- Inner half of a toy robot's right shin. It carries the ankle, and the thigh is fixed in its top.
- x outward from the robot's middle, y backward from the ankle's axis, heights from the floor.
- Outer half: meets it at x = 48, with a lip 1.2 high. Its two posts, 5.4 across and bored 2.15, end at x = 50: (y −16.5, height 66) and (23, 70).
- Foot: two cheeks between x = 45.25 and 58.75 swing 12° each way about an ankle pin at height 52.
- Ankle pin: steel, 3 across, 28 long, knurled near one end, from x = 38 to 66. It goes in last and must not walk out.
- Thigh: stands in the top; its inner half is laid in sideways, from x = 48, before the shin is closed; two 4.2 mm holes at height 96, y −3 and 7. This knee never bends.
- All 8.2 N of weight may stand on this ankle; falls.
- 100,000 a year.

The pin must go in after the foot is in place, so I bring it from between the legs, where its hole is hardly seen. The boss begins at x = 45.1, beside the foot's cheek, and holds the pin for 7 mm. Only the first 3 mm is tight, at 2.97 mm, for the knurl to bite. Beyond that the bore opens to 3.25 mm and more, so the plain shank needs only a light press and the knurl meets nothing until the last few millimetres. A web 22 mm high stiffens the boss.

The knee is rigid, so the 2 mm top wall has a mouth 0.3 mm larger all round than the thigh, and two webbed 3.9 mm pegs enter the thigh's holes. Plain solvent wouldn't bridge the gaps, about 0.1 mm round the pegs and 0.3 mm at the mouth; solvent cement thickened with ABS fills them and makes it permanent.

The piece is a 2 mm half shell in moulded ABS. A rebate takes the other half's lip, and two hollow posts slip over its posts, with the screws on this hidden side. The round knee boss with its ring is ornament.

The part in CadQuery (millimetres):

```python
"""Right shin inner. Drawn as the left one, with x outward, and mirrored at the end: the finished part lies at minus x."""

import math
import cadquery as cq

WALL, THIN = 2, 1.6  # shells; inner plates and ribs
DRAFT, SEAT_DRAFT, PIN_DRAFT, SKIN_DRAFT = 1, 0.6, 0.8, 2
PLAY = 0.25
FIT = 0.1
GRIP = 0.06
LIP_INSET, LIP_H, LIP_SINK = 1.05, 1.2, 1.5  # the stepped lip in each seam: its depth under the skin, its height, and the room inside it
RELIEF = 1.2
STATIONS, FAR = 22, 70  # sections in a loft; a length that passes any skin
CLEARANCE = 2.9
BOSS_D, WELL_D, WELL_POST, SOCKET = 5.4, 5.6, 8, 1.2
SHAFT_D = 3
PEG_D = 4


def tan(degrees):
    return math.tan(math.radians(degrees))


def rect(u0, u1, v0, v1):
    return [(u0, v0), (u1, v0), (u1, v1), (u0, v1)]


def other(points):
    return [(-p[0], *p[1:]) for p in points]


def grown(points, grow):
    """An outline that is grown all round, with sharp corners."""
    sides = list(zip(points, points[1:] + points[:1]))
    turn = math.copysign(1, sum(a[0] * b[1] - a[1] * b[0] for a, b in sides))
    normals = [(turn * (b[1] - a[1]) / math.dist(a, b), turn * (a[0] - b[0]) / math.dist(a, b)) for a, b in sides]
    out = []
    for (u, v), m, n in zip(points, normals[-1:] + normals[:-1], normals):
        k = grow / (1 + m[0] * n[0] + m[1] * n[1])
        out.append((u + k * (m[0] + n[0]), v + k * (m[1] + n[1])))
    return out


def pad(points, root, tip, draft=DRAFT, grow=0):
    """An outline in y and z extruded along x from root to tip, narrowing by the draft."""
    low = [(root, *p) for p in grown(points, grow)]
    high = [(tip, *p) for p in grown(points, grow - abs(tip - root) * tan(draft))]
    sides = [[low[k - 1], low[k], high[k], high[k - 1]] for k in range(len(points))]
    faces = [cq.Face.makeFromWires(cq.Wire.makePolygon(ring, close=True)) for ring in [low, high, *sides]]
    return cq.Workplane(obj=cq.Solid.makeSolid(cq.Shell.makeShell(faces)))


def rib(points, tip, root, draft=DRAFT):
    """The same, drawn at its tip and widening to the root."""
    return pad(points, tip, root, -draft)


def slab(points, a, b, grow=0):
    return pad(points, a, b, 0, grow)


def rod(at, a, b, d):
    way = cq.Vector(math.copysign(1, b - a), 0, 0)
    return cq.Workplane(obj=cq.Solid.makeCylinder(d / 2, abs(b - a), cq.Vector(a, *at[:2]), way))


def post(at, tip, root, d, draft=DRAFT):
    """A drafted post or core pin, d across at its tip."""
    way, height = cq.Vector(math.copysign(1, root - tip), 0, 0), abs(root - tip)
    return cq.Workplane(obj=cq.Solid.makeCone(d / 2, d / 2 + height * tan(draft), height, cq.Vector(tip, *at[:2]), way))


def turned(at, *profile):
    """A profile of (diameter, level) revolved about the axis."""
    c, s = math.cos(math.radians(50)), math.sin(math.radians(50))
    plane = cq.Plane(origin=(0, *at[:2]), xDir=(0, c, s), normal=(0, s, -c))
    return cq.Workplane(plane).polyline([(d / 2, level) for d, level in profile]).close().revolve(360, (0, 0, 0), (0, 1, 0))


def faired(rows, count):
    """Rows at even steps, on curves that pass through the given ones and never overshoot them."""
    steps = [math.hypot(b[0] - a[0], max(abs(v - u) for u, v in zip(a[1:-1], b[1:-1]))) for a, b in zip(rows, rows[1:])]
    rates = [[(v - u) / h for u, v in zip(a, b)] for a, b, h in zip(rows, rows[1:], steps)]
    slopes = [rates[0], *([2 * p * q / (p + q) if p * q > 0 else 0 for p, q in zip(a, b)] for a, b in zip(rates, rates[1:])), rates[-1]]
    out = []
    for i in range(count):
        s, k = i * sum(steps) / (count - 1), 0
        while k < len(steps) - 1 and s > steps[k]:
            s, k = s - steps[k], k + 1
        t, h = s / steps[k], steps[k]
        out.append([(1 + 2 * t) * (1 - t) ** 2 * a + t * (1 - t) ** 2 * h * p + t * t * (3 - 2 * t) * b + t * t * (t - 1) * h * q
                    for a, b, p, q in zip(rows[k], rows[k + 1], slopes[k], slopes[k + 1])])
    return out


def stations(rows, inset):
    """The sections of the face that lies inset under the skin, or over it if inset is negative."""
    if not inset:
        return faired(rows, STATIONS)
    fine, out, way = faired(rows, 600), [], math.copysign(1, inset)
    for r in faired(rows, 60 if abs(inset) >= WALL - 0.2 else STATIONS):
        s = r[0] + inset * (1 - 2 * (r[0] - rows[0][0]) / (rows[-1][0] - rows[0][0]))
        near = [(f, math.sqrt(max(inset ** 2 - (f[0] - s) ** 2, 0))) for f in fine if abs(f[0] - s) <= abs(inset) + 1e-6]
        out.append((s, *(w * min(w * f[i] - d for f, d in near) for i, w in ((1, -way), (2, way), (3, way), (4, way))), r[5]))
    return faired(out, STATIONS) if len(out) > STATIONS else out


def sections(rows, inset, sink):
    """Half sections through rows: (place along, from and to across, height on the minus and on the plus side, fullness).
    A fullness of 0.55 gives an ellipse, 1 a rounded square. The sides lean in by the draft, the ends by half of it."""
    table, curves = stations(rows, inset), []
    for k, (s, v0, v1, minus, plus, full) in enumerate(table):
        p, q = table[max(k - 1, 0)], table[min(k + 1, STATIONS - 1)]
        steep = min(math.hypot(1, max(abs(q[1] - p[1]), abs(q[2] - p[2])) / (q[0] - p[0])), 3)
        half, high = (v1 - v0) / 2, minus + sink
        waist = half - tan(SKIN_DRAFT) * steep * full * high
        tilt = tan(SKIN_DRAFT / 2) * (1 - 2 * (s - table[0][0]) / (table[-1][0] - table[0][0]))
        side = [(half, 0), (waist, full * high), (full * waist, high)]
        a, b, c, d, e, f = [cq.Vector(LEG_X + sink - w, (v0 + v1) / 2 + v, s + tilt * w) for v, w in other(side) + side[::-1]]
        curves.append(cq.Edge.makeSpline([a, (c + d) * 0.5, f], tangents=[(b - a) * 3, (d - c) * 1.5, (f - e) * 3],
                                         parameters=[0, 1, 2], scale=False))
    return curves


def skin(rows, inset=0, sink=0):
    """Half a sculpted body. It stands on its parting plane and rises toward minus x; sink carries it on past the parting."""
    wires = [cq.Wire.assembleEdges([e]) for e in sections(rows, inset, sink)]
    sculpted = cq.Workplane(obj=cq.Solid.makeLoft(wires)).faces("%BSPLINE").val()
    ends, rim = [], []
    for e in sculpted.Edges():
        (ends if abs(e.startPoint().z - e.endPoint().z) < 1e-3 else rim).append(e)
    chords = [cq.Edge.makeLine(e.startPoint(), e.endPoint()) for e in ends]
    loops = [chords + rim, *([e, chord] for e, chord in zip(ends, chords))]
    faces = [cq.Face.makeFromWires(cq.Wire.assembleEdges(loop)) for loop in loops]
    return cq.Workplane(obj=cq.Solid.makeSolid(cq.Shell.makeShell([sculpted, *faces])))


def well(p):
    """A hollow post that reaches down to the boss and centres on it."""
    return post(p, p[2] + SOCKET, p[2] - FAR, WELL_POST).cut(post(p, p[2], p[2] + 2, BOSS_D + 2 * FIT, 5))


def well_hole(p):
    return turned(p, (0, p[2]), (CLEARANCE, p[2]), (CLEARANCE, p[2] - THIN), (WELL_D, p[2] - THIN),
                  (WELL_D + 2 * FAR * tan(DRAFT), p[2] - THIN - FAR), (0, p[2] - THIN - FAR))


ANKLE = (0, 52)
KNEE = (2, 96)
LEG_X = 48
THIGH = ((89, -13, 20, 16, 12, 0.7), (102, -16, 21, 19, 15, 0.7), (118, -18.5, 22, 24, 16.5, 0.7), (134, -17, 24, 26, 13.5, 0.7), (145, -13.5, 22, 26, 10.5, 0.7),
         (150.5, -10, 16, 24, 7.5, 0.7), (152.5, -7, 9, 20, 5.5, 0.7))
SHIN = ((34, -14, 23, 16, 23, 0.62), (41, -18, 26, 19.5, 27, 0.62), (52, -23, 29, 23, 31, 0.62), (64, -25, 30, 24.5, 32, 0.62), (80, -24, 28, 24, 29, 0.64),
        (94, -21, 25, 23, 22, 0.68), (102, -19.5, 24, 22.5, 19, 0.7))
KNEE_D, KNEE_FACE, KNEE_PEGS = 21, 23.5, [(KNEE[0] + y, KNEE[1]) for y in (-5, 5)]
KNEE_PAD, KNEE_PAD_X = [(-10, 84), (-24.5, 88), (-24, 103), (-21, 106), (-10, 106)], 9
SHIN_PLATE = [(-21.5, 59), (-21.5, 71), (-10, 77), (-8, 85), (21, 85), (25, 60), (2, 48)]
SHIN_SCREWS = [(-16.5, 66, 50), (23, 70, 50)]
SHIN_GAPS, ANKLE_WEB = [rect(-40, 40, 25, 39), rect(-40, 40, 82, 115)], rect(-0.55, 0.55, 45, 67)
FOOT_X = 52
CHEEK_X = (4, 6.5)
ANKLE_LAND = 3
ANKLE_FACE = FOOT_X - (CHEEK_X[1] + PLAY + 0.15)


def shin_body(inset=0, sink=0):
    face, d = KNEE_FACE + inset, KNEE_D - 2 * inset
    drum = turned(KNEE, (0, LEG_X), (d + 4, LEG_X), (d + 2.4, face + 1.5), (d, face), (0, face))
    knee_pad = pad(KNEE_PAD, LEG_X, LEG_X - (KNEE_PAD_X - inset), 3, -inset)
    return skin(SHIN, inset, sink).union(drum).union(knee_pad)


def shin_rebate():
    """The rebate in the seam. It leaves off in the gaps."""
    face = skin(SHIN, LIP_INSET - FIT).faces(">X").val()
    rebate = cq.Workplane(obj=cq.Solid.extrudeLinear(face, cq.Vector(-(LIP_H + 0.2), 0, 0)))
    for gap in SHIN_GAPS:
        rebate = rebate.cut(slab(gap, -FAR, FAR, -0.3))
    return rebate


def ankle_seat():
    """The ankle pin comes in from the inner side; its knurl bites in a short straight land."""
    land = rod(ANKLE, ANKLE_FACE, ANKLE_FACE - ANKLE_LAND, SHAFT_D - GRIP / 2)
    return land.union(post(ANKLE, ANKLE_FACE - ANKLE_LAND, 15, SHAFT_D + PLAY, PIN_DRAFT))


def make_left_shin_inner():
    thigh = skin(THIGH, -0.3, 0.5)
    seat = ankle_seat()
    ankle_boss = (
        post(ANKLE, ANKLE_FACE, ANKLE_FACE - 40, SHAFT_D + 3.8)
        .union(rib(ANKLE_WEB, ANKLE_FACE - 0.3, ANKLE_FACE - 40, SEAT_DRAFT))
        .cut(seat)
    )
    plate = skin(SHIN, -RELIEF).intersect(pad(SHIN_PLATE, LEG_X - 4, LEG_X - 40))
    ring = turned(KNEE, (15, KNEE_FACE - 1), (14, KNEE_FACE + 0.8), (9.5, KNEE_FACE + 0.8), (8.5, KNEE_FACE - 1))  # ring in the knee boss
    # the mouth for the thigh, and the open lower end
    lower_end = rib([(-11, 30), (20.5, 30), (20.5, 37), (-11, 37)], LEG_X - 9, LEG_X)
    half = (
        shin_body()
        .union(plate)
        .cut(ring)
        .cut(shin_rebate())
        .cut(shin_body(WALL, LIP_SINK))
        .cut(thigh)
        .cut(lower_end)
    )

    # posts and ribs, ended inside the wall of the half shell
    beyond = slab(rect(-400, 400, -400, 400), LEG_X, LEG_X - 400).cut(shin_body(WALL / 2, 1))
    for feature in [ankle_boss, *(well(p) for p in SHIN_SCREWS)]:
        half = half.union(feature.cut(beyond))

    for p in KNEE_PEGS:  # they lock the knee
        half = half.union(post(p, LEG_X - 14, KNEE_FACE + 1.4, PEG_D - 0.1))
    for y, z in KNEE_PEGS:  # their webs
        web = rib(rect(y - 0.55, y + 0.55, z - 5.5, z + 5.5), LEG_X - 9, KNEE_FACE + 1.4)
        half = half.union(web.cut(thigh))

    half = half.cut(seat)
    for p in SHIN_SCREWS:
        half = half.cut(well_hole(p))
    return half


result = make_left_shin_inner().mirror("YZ")
```
